To protect a hydraulic pump, a small valve element closes a 5 mm hardened seat until the oil reaches 180 bar, then lifts up to 1.2 mm and passes as much as 80 L/min without chattering. It moves in a 13.5 mm bore on the seat's axis, with four 5 mm outlet holes centred 3 mm above the seat. A spring, 13 mm outside and 7.8 mm inside, ends 8.5 mm above the seat and presses with 350 N as delivered and 493 N at the tightest setting; the oil is mineral, filtered to 10 microns, at -20 to +80 °C, and the yearly need is 2,000.

A fast jet and repeated closing wear the sealing edge, so the element is turned from 42CrMo4, hardened to 50 HRC and ground.

A 90° cone, from 2 to 7 mm across, centres itself on the 5 mm seat. Behind it a flat step out to 10 mm turns the jet outward; left to run on along the cone's direction, the jet would pull the element shut against the rising flow.

The 10 mm waist leaves a 1.75 mm wide ring of space for oil on its way to the holes. The head starts 5.5 mm above the seat, level with the holes' upper edge, so it doesn't cover them. At 13.2 mm it has 0.15 mm of clearance all round: it guides the element, and oil squeezed through that gap damps chatter.

The spring stands on the head's back, 8.5 mm above the seat, centred by a 7.5 mm pilot 3 mm long.

CAD program (CadQuery, mm):

```python
"""Relief poppet."""

import cadquery as cq

RELIEF_BORE = 13.5
SEAT_D = 5
POPPET_CONE = (2, 7)
POPPET_FLAT = 10
POPPET_HEAD = (RELIEF_BORE - 0.3, 3)
POPPET_BACK = 8.5
PILOT_D = 7.5
PILOT_L = 3


def turned(outline):
    """Revolves an outline of (diameter, z) about Z."""
    points = [(0, outline[0][1]), *((d / 2, z) for d, z in outline), (0, outline[-1][1])]
    return cq.Workplane("XZ").polyline(points).close().revolve(360, (0, 0), (0, 1))


POPPET_FACE = [*((d, (d - SEAT_D) / 2) for d in POPPET_CONE), (POPPET_FLAT, (POPPET_CONE[1] - SEAT_D) / 2)]
POPPET_SIDE = [(POPPET_FLAT, POPPET_BACK - POPPET_HEAD[1]), (POPPET_HEAD[0], POPPET_BACK - POPPET_HEAD[1]), (POPPET_HEAD[0], POPPET_BACK)]
POPPET_TAIL = [(PILOT_D, POPPET_BACK), (PILOT_D, POPPET_BACK + PILOT_L - 0.5), (PILOT_D - 1, POPPET_BACK + PILOT_L)]

result = turned(POPPET_FACE + POPPET_SIDE + POPPET_TAIL)
```
